One vertical thruster of an underwater vehicle stands partly above the deck, in an opening, and this piece hangs it from the deck's underside; 20 are needed a year. From the thruster's axis and that underside, the thruster's pad is a vertical face at y 60, centred 18 mm up, with four M4 threads on a 16 mm square, and the deck has holes for M5 screws from above at x ±26, y 80. Behind the thruster the opening narrows from x ±25 at y 60 to x ±18 at y 68 and ends, with round corners, at y 73, the thrust of 36 N acts up or down along the axis, and everything is under water.

The pad lies above the deck's underside and the screws enter from above, so the piece is an angle: a foot under the deck and a tongue that rises through the opening.

The tongue is 30 mm wide and 8 mm thick, from y 60 to 68, which leaves 5 mm to the opening's edge behind it and 2.5 mm at its back corners. The thrust acts 64 mm from its middle and bends it with 2.3 N m, or about 7 MPa, and at most 12 MPa beside the lower screws. It rises 33 mm, just past the pad's screws, whose heads are countersunk in its back.

The foot is 12 mm thick and ends in two ears, 16 mm wide, round the M5 brass inserts. Beside the inserts, 36 N × 80 mm = 2.9 N m gives about 6 MPa.

Printed PA12 makes the angle in one piece, without a joint at the corner, and water doesn't harm it.

The part in CadQuery (millimetres):

```python
"""Heave bracket. An angle that hangs under the deck, at z = 0, and reaches up to the pad of the nozzle in the duct."""

import cadquery as cq

SIDES = (-1, 1)  # port, starboard
CLEAR = {2: 2.4, 2.5: 2.9, 3: 3.4, 4: 4.5, 5: 5.5, 6: 6.6, 8: 9}  # ISO 273, medium
SINK = 2.24  # head of an ISO 10642 screw, in diameters
DECK_Z = 222
PAD_Y = 60
PAD_Z = 14
PAD_SCREWS = 16
BRACKET_W = 30
BRACKET_T = 8
BRACKET_BOLTS = 52
HEAVE_Z = 226
HEAVE_BOLT_Y, HEAVE_EAR_W, HEAVE_EAR_END, HEAVE_FOOT_T = 80, 16, 92, 12


def both_sides(*corners):
    """The corners of the +x half, from the bottom up, and then their mirror images."""
    return [*corners, *[(-x, y) for x, y in reversed(corners)]]


HEAVE_BOLTS = [(side * BRACKET_BOLTS / 2, HEAVE_BOLT_Y) for side in SIDES]
PAD_HOLES = [(i * PAD_SCREWS / 2, k * PAD_SCREWS / 2) for i in SIDES for k in SIDES]

back, pad = PAD_Y + BRACKET_T, HEAVE_Z + PAD_Z - DECK_Z
outer, inner = (BRACKET_BOLTS + HEAVE_EAR_W) / 2, (BRACKET_BOLTS - HEAVE_EAR_W) / 2

foot = (
    cq.Workplane("XY")
    .polyline(both_sides((outer, PAD_Y), (outer, HEAVE_EAR_END), (inner, HEAVE_EAR_END), (inner, back)))
    .close()
    .extrude(-HEAVE_FOOT_T)
    .edges("|Z and (not >Y)")
    .fillet(3)
    .edges("|Z and >Y")
    .fillet(6)
)
plate = (
    cq.Workplane("XY", origin=(0, PAD_Y, -HEAVE_FOOT_T))
    .box(BRACKET_W, BRACKET_T, HEAVE_FOOT_T + pad + BRACKET_W / 2, centered=(True, False, False))
    .edges("|Y and >Z")
    .fillet(6)
)
pad_face = cq.Plane(origin=(0, back, pad), xDir=(-1, 0, 0), normal=(0, 1, 0))

bracket = (
    foot.union(plate)
    .copyWorkplane(cq.Workplane(pad_face))
    .pushPoints(PAD_HOLES)
    .cskHole(CLEAR[4], SINK * 4, 90, depth=BRACKET_T)
    .copyWorkplane(cq.Workplane("XY"))
    .pushPoints(HEAVE_BOLTS)
    .hole(6, depth=HEAVE_FOOT_T)  # M5 inserts
)

result = bracket
```
